Please design the pivot pin for a crane's nose, from which the camera head hangs. Two aluminium plates, each 12.7 mm thick with a 20 mm bore, stand with their inner faces 202 mm apart. Between them lies the end of the boom, with plain polymer bushes of 20.06 mm bore, 21.5 mm long, that turn on the pin through ±45°. They start 0.4 mm inside each plate.

Either end of the pin sees up to 3.5 kN. It must not creep out, yet a fitter must be able to draw it on location with ordinary keys, from whichever side is free. Nothing may stand more than 20 mm outside the plates. It gets rain and road salt, and no one will grease it. We need 4 a year.

The bushes run dry on the pin, so it needs a smooth surface that doesn't rust. I choose stainless 304, ground to 19.98 mm: it slides into the plates by hand and runs with 0.08 mm of play in the bushes.

A head on one end would make it removable from one side only. Instead the pin is plain, with an M10 thread 22 mm deep in each end, for a screw and a wide washer. Either end can be undone, and a screw in the thread gives a grip for pulling. Both screws are set with medium thread locker, so they don't shake loose and ordinary keys still undo them.

Its length is 227.2 mm, against 227.4 over the plates. It stays 0.1 mm below each face, so the washers meet the plates first. Tightening the screws springs the plates in by that little, and then the washers seat on the pin. It stops the plates there, and the bushes keep 0.6 of their 0.8 mm of end play.

The pin is cut between plate and bush, where the thread hollows it: 3,500 N / 235 mm² = 15 MPa. Bending is harder on it: from the middle of the plate to the middle of the bush is 6.35 + 0.4 + 10.75 = 17.5 mm, and 3,500 N x 17.5 mm / 734 mm³ = 83 MPa, with the thread taken as a 10 mm hole. 304 yields at about 200 MPa, so the pin holds. The ends have 1 mm chamfers to find the bushes. Facing and tapping are done on the lathe before the centreless grinding.

The part in build123d (millimetres):

```python
"""Nose pin."""

from build123d import *

X, Y, Z = Vector(1, 0, 0), Vector(0, 1, 0), Vector(0, 0, 1)
BELOW = (Align.CENTER, Align.CENTER, Align.MAX)
SIDES = (1, -1)


def at(x, y, z, way=Z, across=None):
    """A place whose own Z points along way."""
    way = Vector(way).normalized()
    across = Vector(across or (Y if abs(way.X) > 0.9 else X))
    return Plane((x, y, z), across - way * across.dot(way), way).location


T13 = 12.7
PITCH = {3: 0.5, 4: 0.7, 5: 0.8, 6: 1, 8: 1.25, 10: 1.5, 12: 1.75, 16: 2}
CORE = {3: 2.5, 4: 3.3, 5: 4.2, 6: 5, 8: 6.8, 10: 8.5, 12: 10.2, 16: 14}
CRANK_X = 101
NOSE_BUSH = (20, 23, 21.5, 30, 1.5)
NOSE_PIN_D = NOSE_BUSH[0]


def outline(points, radius=0, plane=Plane.XY):
    with BuildSketch(plane) as sketch:
        Polygon(*points, align=None)
        if radius:
            fillet(sketch.vertices(), radius)
    return sketch.sketch


def turned(*points, axis=Axis.Z, mode=Mode.ADD):
    """Revolves corners (diameter, height) about Z; a third number chamfers that corner."""
    corners, profile = [Vector(p[0] / 2, p[1]) for p in points], []
    for k, (p, c) in enumerate(zip(points, corners)):
        profile += [c + (corners[(k + d) % len(points)] - c).normalized() * p[2] for d in (-1, 1)] if len(p) > 2 else [c]
    revolve(outline(profile, plane=Plane.XZ), axis, mode=mode)


def ring(outer, inner, height, z=0, edge=0):
    turned(*[(d, h, *[edge] * bool(edge and d)) for d, h in ((inner, z), (outer, z), (outer, z + height), (inner, z + height))])


def drill(spots, d, depth):
    with Locations(*spots):
        Cylinder(d / 2, depth, align=BELOW, mode=Mode.SUBTRACT)


def tap_blind(spots, size, depth):
    drill(spots, size, depth)
    drill(spots, CORE[size], depth + 3 * PITCH[size])


half = CRANK_X + T13 - 0.1
with BuildPart() as pin:
    ring(NOSE_PIN_D - 0.02, 0, 2 * half, -half, edge=1)
    tap_blind([at(0, 0, s * half, s * Z) for s in SIDES], 10, 22)

result = pin.part
```
